Behind the doorway of an outdoor charging post runs a four-sided gutter that catches rain from the door gap. Design its bottom member.

Datum: the middle of the doorway's lower edge, in the front face. The edge is 213.9 mm long, and the sides spread by 2.06° each going up. The front wall is 1.5 mm steel. The side members are channels that end 16.2 mm behind the front face, with their inner lips 20 mm in from the doorway's edge.

The door's inner face lies 1.5 mm behind the front face and carries a foam ring, 10 mm wide and 8 mm thick, that will follow your lip and wants 35% squeeze. Below the foam, a 150 mm wide, 3 mm thick tab reaches 36 mm up the door. It passes down through your part with its front 7.5 mm behind the face, and tilts with the door by 30°. It turns about that front, 1.5 mm below the datum, where it stands on a slotted plate welded under your part.

A chassis passes into the post 53 mm above the datum. Under the chassis, a floor parts the dry room from the open plinth below; it is seal-welded to your part's back, with its underside 5 mm above the doorway's edge. The gutter must drain downward. IP54; 2,000 a year.

The door's tab decides the width. It reaches 36 mm up, and the foam must pass above it, so the lip stands 46 mm from the doorway's edge, against 20 mm at the sides. The foam's lower edge then clears the tab by 4 mm, and the chassis still passes over the lip.

The member is a channel in 1.5 mm DC01, laser cut and folded twice. Its outer wall meets the back of the front skin. Its lip stops 5.2 mm short of the door, which squeezes 8 mm of foam by 35%. The ends are mitred in the flat blank, so they meet the side members for welding.

A cut-out 154 mm wide lets the tab through with 2 mm at each side and 1.2 mm in front, and drains the gutter as well. It runs right through the wall's bend and 1 mm beyond, so the press folds only whole sheet. A straight strip 4.8 mm wide remains in front of it and ties the wall's two ends together.

CAD program (CadQuery, mm):

```python
"""Door frame sill. The door's tab passes its cut-out, through which the gutter drains into the plinth. The wall is folded only beside the cut-out, where it is whole. The origin is the left end of the doorway's lower edge, 16.2 behind the front face; x runs along that edge, y up and z to the front."""

from math import atan, cos, degrees, radians, sin, tan
import cadquery as cq

HEIGHT = 1275
FOOT_W, FOOT_D = 240, 200
TOP_W, TOP_D = 332, 270
SHEET = 1.5  # skin, door and brackets; every bend's inner radius is one thickness
FLARE = degrees(atan((TOP_W - FOOT_W) / 2 / HEIGHT))
LEAN = degrees(atan((TOP_D - FOOT_D) / HEIGHT))
TAPER = degrees(atan(tan(radians(FLARE)) * cos(radians(LEAN))))  # of the front face's edges, in that face
SILL = 262.5
STILE = 22.5  # from the body's edge to the doorway
FRAME_DEPTH = 16.2  # from the front face to the frame's back
FRAME_LAND, SILL_LAND = 20, 46  # from the doorway's edge to the frame's window
WALL_MITRE, LIP_MITRE = {-90: 0, -45: 0.45, 0: SHEET}, {0: -2 * SHEET, 35: -1.15, 70: 0, 90: 0}  # degrees round the bend: inset of the corner where the sheet ends
DOOR_GASKET_ROOM = 5.2
TAB_W = 150
TONGUE_PLAY = 1
PIVOT_Z = -7.5
SILL_CUT_Y, SILL_CUT_Z = SHEET + 1, PIVOT_Z + 1.2  # the sill's cut-out for the tab runs right through the wall's bend


def front_half(up):
    """Half the front face's width, so far up that face."""
    return FOOT_W / 2 + up * tan(radians(TAPER))


def doorway_half(inset, raised=0):
    """Half the doorway's width at its lower corners."""
    return front_half(SILL + inset + raised) - STILE - inset / cos(radians(TAPER))


def window_half(inset):
    return doorway_half(FRAME_LAND + inset, SILL_LAND - FRAME_LAND)


middle = doorway_half(0)
wall = FRAME_DEPTH - SHEET
lip = wall - DOOR_GASKET_ROOM


def across(centre, angle, half, lift=0):
    """The cut through the sheet so many degrees round the bend about that y, from mitre to mitre."""
    corners = [
        (middle - half, SHEET / 2),
        (middle + half, SHEET / 2),
        (middle + half, 3 * SHEET),
        (middle - half, 3 * SHEET),
    ]
    turn = radians(angle)
    return cq.Wire.makePolygon(
        [cq.Vector(x, centre + r * sin(turn), 2 * SHEET + lift - r * cos(turn)) for x, r in corners],
        close=True,
    )


# A gutter between a wall, which is welded behind the doorway, and a lip, which meets the door's gasket
gutter = (
    cq.Workplane("YZ")
    .polyline([
        (-SHEET, wall), (-SHEET, 0), (SILL_LAND, 0), (SILL_LAND, lip),
        (SILL_LAND - SHEET, lip), (SILL_LAND - SHEET, SHEET), (0, SHEET), (0, wall),
    ])
    .close()
    .extrude(HEIGHT, both=True)
)
gutter = gutter.edges("|X").edges(">>Z[1]").fillet(SHEET)
gutter = gutter.edges("|X").edges("<Z").fillet(2 * SHEET)

# Its mitres are cut in the flat, square to the sheet
wall_bend = [(SHEET, angle, doorway_half(inset)) for angle, inset in WALL_MITRE.items()]
lip_bend = [(SILL_LAND - 2 * SHEET, angle, window_half(inset)) for angle, inset in LIP_MITRE.items()]
cuts = [across(*wall_bend[0], wall), *[across(*cut) for cut in wall_bend + lip_bend], across(*lip_bend[-1], wall)]
mitred = cq.Workplane(obj=cq.Solid.makeLoft(cuts, True))

cut_out = (
    cq.Workplane("XY", origin=(middle, 0, FRAME_DEPTH + SILL_CUT_Z))
    .rect(TAB_W + 4 * TONGUE_PLAY, 2 * SILL_CUT_Y)
    .extrude(-FRAME_DEPTH)
)

result = gutter.intersect(mitred).cut(cut_out)
```
